A pool robot throws its water out of a round opening in its top. This part keeps fingers from the propeller below, and must let the water through. Datum: the pump's axis, with z = 0 on the ledge that the part stands on.

- The duct has a ledge from 59.5 to 61.1 mm diameter, with a bore of 61.1 above it. At z = 5 a bead narrows the bore to 60.1; its underside is only 20° off level.
- Two keys on the ledge, opposite each other, are 3 mm wide and 2 high, to stop rotation.
- The propeller's end screw reaches z = -0.9.
- The 8.6 mm finger probe must not pass.
- 15 m³/h flows upward with some swirl.
- For service it comes out upward through an opening of 61.6 mm, and goes back in.
- Chlorinated water and full sun.
- One per robot, 20,000 a year.

ASA stands the sun, and a bead that is already in the duct asks only for a bevelled rim to snap under it. The rim is 61 mm across and 4.7 high, and passes the bead with 0.45 mm of squeeze on the radius. Its top edge has a bevel of 0.7 mm at 45°, because a square one would snap in but jam when it is pulled out for service: under a bead 20° off level a pull squeezes such an edge inward only if friction stays below tan 20° = 0.36, and ASA on ASA has about 0.4 to 0.5. The bevel reaches 0.25 mm further in than the bead's inner edge, so it bears on that edge, and slides past it at any friction below tan 45° = 1. The rim can rise about 0.65 mm before it bears, and the 2 mm keys still hold it. The hook lifts it at the gate's flat, which clears the bead by 0.15 mm, so that the rim is squeezed past bit by bit and not all round at once.

Inside it are a ring and a central cap. Each wall is 2 mm and each gap 8 mm, opening to 8.2 at the top, which stops the 8.6 mm probe. Six curved bars, 1.7 mm wide, join them. They are only 3 mm high, while ring and cap stand 5 mm. The gaps leave about 1,700 mm², so the water passes at 2.4 m/s.

The cap is hollow underneath and 2 mm thick, like the walls. Two notches in the rim's foot fit over the keys with 0.15 mm on each side. A small flat on the rim keeps the stub of the moulding gate off the duct's bore.

The part in CadQuery (millimetres):

```python
"""Outlet guard. Prised out through the outlet with a hook, it gives the way to the impeller."""

import math
import cadquery as cq

GATE_LAND = 0.6
IMPELLER_D = 58
GUARD_D = 61
GRILLE = 5
GUARD_RIM = GRILLE - 0.3
RIM_BEVEL = 0.7  # at 45 degrees, so that the rim slides out past the duct's bead; it has 0.65 of room to rise under it
FINGER_GAP = 8


def polar(radius, angle):
    return radius * math.cos(math.radians(angle)), radius * math.sin(math.radians(angle))


def turned(profile):
    """A section of (radius, height) points revolved about z."""
    return cq.Workplane("XZ").polyline(profile).close().revolve(360, (0, 0), (0, 1))


SHROUD_R = IMPELLER_D / 2 + 0.75
GUARD_KEY = 3


def guard_keys(z, grow=0.0):
    return (
        cq.Workplane("XY", origin=(0, 0, z))
        .pushPoints([(-GUARD_D / 2, 0), (GUARD_D / 2, 0)])
        .box(2 * (GUARD_D / 2 - SHROUD_R) + 20 * grow, GUARD_KEY + 2 * grow, 2 + grow, centered=(True, True, False))
    )


GUARD_RINGS = [GUARD_D / 2 - k * (FINGER_GAP + 2) for k in range(3)]  # their outer radii

rim, middle, hub = GUARD_RINGS
guard = (
    turned([(rim - 2, 0), (rim - 0.1, 0), (rim, GUARD_RIM - RIM_BEVEL), (rim - RIM_BEVEL, GUARD_RIM), (rim - 1.9, GUARD_RIM)])
    .union(turned([(middle - 2, 0), (middle, 0), (middle - 0.1, GRILLE), (middle - 1.9, GRILLE)]))
    .union(turned([(0, GRILLE - 2), (hub - 2, GRILLE - 2), (hub - 1.9, 0), (hub, 0), (hub - 0.1, GRILLE), (0, GRILLE)]))
)

swirl = (
    cq.Workplane("XY")
    .moveTo(hub - 1, 0)
    .threePointArc(polar(middle - 1, 20), polar(rim - 1.1, 50))
    .offset2D(1.7 / 2)
    .extrude(GRILLE - 2)
)
for k in range(6):
    guard = guard.union(swirl.rotate((0, 0, 0), (0, 0, 1), 30 + 60 * k))

guard = guard.cut(guard_keys(0, 0.15))
gate = cq.Workplane("XY", origin=(0, rim - GATE_LAND, 0)).box(20, 2, 20, centered=(True, False, True))
guard = guard.cut(gate)  # keeps the gate's stub off the duct

result = guard
```
